Two fittings tap a robot's water main: a pressure sensor and a tee for its cooling sprays. Each needs a threaded seat that becomes a permanent part of the pipe.

- Main: 304 stainless tube, 60.3 outside, 2 wall, with a 12.5 hole at each tapping.
- Fitting: G 3/8 parallel stud, 9 long, axis square to the pipe and through its centreline. Its hexagon is 22 across flats. Thread sealant makes the joint tight, without a washer.
- Pressure: 12 bar of fire water, which may be dirty or salt.
- A hand on the fitting may push sideways with 100 N, 40 above the seat.
- The thread must still accept the stud after the part has been joined to the pipe.
- Quantity: 120 a year.

The part is welded to 304 tube, so it is 304 too. Salt water left standing pits 304, first in the thread's crevice, so the main must be flushed with fresh water after such use. I turn it from bar 20 across, drill and tap it in the same chucking, then mill the foot to the pipe's 30.15 radius so that it sits without a gap.

The seat stands 52 from the pipe's centreline, about 22 above its crown. The full thread is 11 deep for the 9 mm stud, and so ends 11 above the pipe, away from the weld's heat. A 12.5 bore continues to the pipe's hole. The tapping hole is 15.25 across: a G 3/8 thread allows 15.395 at most, which a 15.5 drill would pass by 0.1.

The wall over the thread is (20 − 16.7) / 2 = 1.7. At 12 bar it sees 1.2 × 8.3 / 1.7 = 6 MPa. The hand's push acts 51 above the thread's end: 5.1 N m on that thin ring gives about 13 MPa. A larger bar would only add weld.

The part in OpenSCAD (millimetres):

```openscad
// Branch boss.

$fn = 96;

PIPE_D = 60.3;
BRANCH_H = 52;
SPRAY_THREAD = [16.66, 1.337];
SPRAY_D = 22;
eps = 0.01;

foot = sqrt(pow(PIPE_D / 2, 2) - pow(SPRAY_D / 2 - 1, 2)) - 0.5;

// A half section [radius, z], revolved about z.
module turned(corners) {
    rotate_extrude() polygon(corners);
}

difference() {
    turned([
        [6.25, foot],
        [SPRAY_D / 2 - 1, foot],
        [SPRAY_D / 2 - 1, BRANCH_H],
        [6.25, BRANCH_H]
    ]);

    translate([0, 0, BRANCH_H])
        turned([
            [0, eps],
            [SPRAY_THREAD[0] / 2, eps],
            [SPRAY_THREAD[0] / 2, -11],
            [7.625, -11],
            [7.625, -13.5],
            [0, -13.5 - 7.625 / tan(59)]
        ]);  // tapping drill 15.25

    rotate([90, 0, 0])
        cylinder(d = PIPE_D, h = 2 * SPRAY_D, center = true, $fn = 288);
}
```
